Wanted: the door leaf for a switchgear cabinet on a cutting gantry, 40 a year.

The cabinet's back is 831 mm wide and 725 mm high between its side sheets. Its opening is 765 × 677 mm, centred, with flat rims all round. From the middle of the lower edge, M4 nuts sit in the rims at x = 0 and ±380 mm, z = 15 and 710 mm. A foam strip, 19 mm wide and 3 mm thick, is stuck to the leaf and should be squeezed to 2 mm.

Two lift-off hinges with 12 mm knuckles go on the left edge and must stay within the cabinet's width. An M6 earth stud is pressed in at x = −300, z = 70. One person has to be able to lift the door off. Fine metal dust must stay out.

Twenty-two screws and a foam strip do the sealing, so the door can be a flat sheet without folded edges. It is laser-cut from 2 mm DC01, 806 × 719 mm with 2 mm corner radii. At 0.806 × 0.719 × 0.002 × 7,850 = 9.1 kg, one person can lift it off.

Squeezed to 2 mm, EPDM foam pushes back with about 0.04 N/mm², or 0.76 N per mm of strip. With screws at the brief's six nuts only, nothing would hold the leaf up its free side for 695 mm. Half its width (403 × 2³ / 12 = 269 mm⁴) would bow by 5 × 0.76 × 695⁴ / (384 × 210,000 × 269) = 41 mm under that load, so the foam there would stay loose and let dust in. The leaf therefore has 16 more 5.5 mm holes: at x = ±127 and ±253 mm, z = 15 and 710 mm, and at x = ±393 mm, z = 154, 293, 432 and 571 mm. The strip is punched to match, and the cabinet's designer is asked for 16 more M4 nuts in the rims at the same places. With 139 mm between screws, a 40 mm band along the edge (27 mm⁴) lifts by only 0.76 × 139⁴ / (384 × 210,000 × 27) = 0.13 mm.

The width comes from the hinge. The leaf's edge is 403 mm from the middle, and a 12 mm knuckle beside it ends at 415 mm, just inside the cabinet's 415.5. The leaf still overlaps the opening by about 20 mm on every side, enough for the 19 mm strip.

The screw holes are 5.5 mm for M4. The hinges are welded on, and the extra play lets all the screws find their nuts. A 6 mm hole takes the earth stud, because paint and foam would otherwise insulate the door.

CAD program (build123d, mm):

```python
"""Cabinet back, seen from inside the cabinet, with the hinges' edge at -x.

The origin is the middle of the cabinet's lower edge, 3 below the leaf; y is the brief's z, and the outer face lies on z = 0.
"""

from functools import cache
from build123d import *

SHEET = 2
CABINET_H = 725
CABINET_DOOR_SCREWS = [(x, z) for x in (-380, 0, 380) for z in (15, CABINET_H - 15)]
# Between those, so that the flat sheet squeezes its foam all round
DOOR_EDGE_SCREWS = [(x, z) for x in (-253, -127, 127, 253) for z in (15, CABINET_H - 15)] + [(x, z) for x in (-393, 393) for z in (154, 293, 432, 571)]
DOOR_W = 806
DOOR_H = CABINET_H - 6
BACK_EARTH = (-300, 70)
CLEARANCE = {3: 3.4, 4: 4.5, 5: 5.5, 6: 6.6, 8: 9, 10: 11, 12: 13.5, 16: 17.5, 20: 22}
UP = (0, 0, 1)
RIGHT = (1, 0, 0)
BACK = (0, 1, 0)
ORIGIN = (0, 0, 0)
CUT = Mode.SUBTRACT
STANDING = (Align.CENTER, Align.CENTER, Align.MIN)


def facing(point, way, across=None):
    """The place at a point whose z runs along way, and whose x runs along across."""
    return Plane(Vector(point), across or (BACK if abs(way[0]) == 1 else RIGHT), way).location


def pad(width, height, thickness, radius=0, at=ORIGIN, way=UP, mode=Mode.ADD):
    """A rectangle about a point, with round corners, extruded along way."""
    with BuildSketch(Plane(facing(at, way))) as section:
        RectangleRounded(width, height, radius) if radius else Rectangle(width, height)
    extrude(section.sketch, thickness, dir=way, mode=mode)


def rods(diameter, length, points=(ORIGIN,), way=UP, mode=Mode.ADD):
    with Locations(*[facing(point, way) for point in points]):
        Cylinder(diameter / 2, length, align=STANDING, mode=mode)


def holes(diameter, depth, points=(ORIGIN,), way=UP):
    rods(diameter, depth, points, way, CUT)


@cache
def make_cabinet_back():
    with BuildPart() as back:
        pad(DOOR_W, DOOR_H, SHEET, 2, (0, CABINET_H / 2))
        holes(CLEARANCE[5], SHEET, CABINET_DOOR_SCREWS + DOOR_EDGE_SCREWS)
        holes(6, SHEET, [BACK_EARTH])
    return back.part


result = make_cabinet_back()
```
